- Job: keep a small loudspeaker pressed into its seat in the back of a toy robot, so that it doesn't rattle.
- Speaker: 27 mm across, 4.8 mm high, 5 g; the flat back of its magnet is 15 mm across.
- A foam pad, 12 x 6 x 1 mm, goes between; it should be squeezed by 0.3 mm.
- Two screw bosses of the shell, 5 mm across, stand 18.5 mm either side of the speaker's centre. Their tips are 0.7 mm higher than the magnet's back and take 2.3 mm tapping screws with heads 4.4 mm across and 1.9 mm high.
- Free height above the boss tips: 3.9 mm, then the pelvis.
- No outside load. Indoor use, 100,000 a year.

The boss tips already stand 0.7 mm above the magnet, which is exactly the height of the squeezed pad. A flat bar across them therefore does the job, with no step or bend to hold to size.

It is 43 mm long and 6 mm wide, with round ends about its two 2.6 mm holes. The width matches the pad, and leaves 1.7 mm of plastic beside each hole. It is 1.6 mm thick. With the screw heads on it, that makes 3.5 mm of the 3.9 mm free height, so at least 0.4 mm is left and the bar shouldn't get thicker.

I considered a stamped steel strip. With 100,000 a year and a moulder making the shell, a simple ABS cavity is the easier choice, and a plastic bar can't short the speaker's terminals. Both faces are plain, so it can go in either way up.

CAD program (CadQuery, mm):

```python
"""Speaker clamp."""

import cadquery as cq

THIN_WALL = 1.6  # thickness of the bar
SCREW_HOLE_D = 2.6
SPEAKER_SCREW_X = 18.5

result = (
    cq.Workplane("XY")
    .slot2D(2 * SPEAKER_SCREW_X + 6, 6)
    .extrude(THIN_WALL)
    .pushPoints([(side * SPEAKER_SCREW_X, 0) for side in (-1, 1)])
    .circle(SCREW_HOLE_D / 2)
    .cutThruAll()
)
```
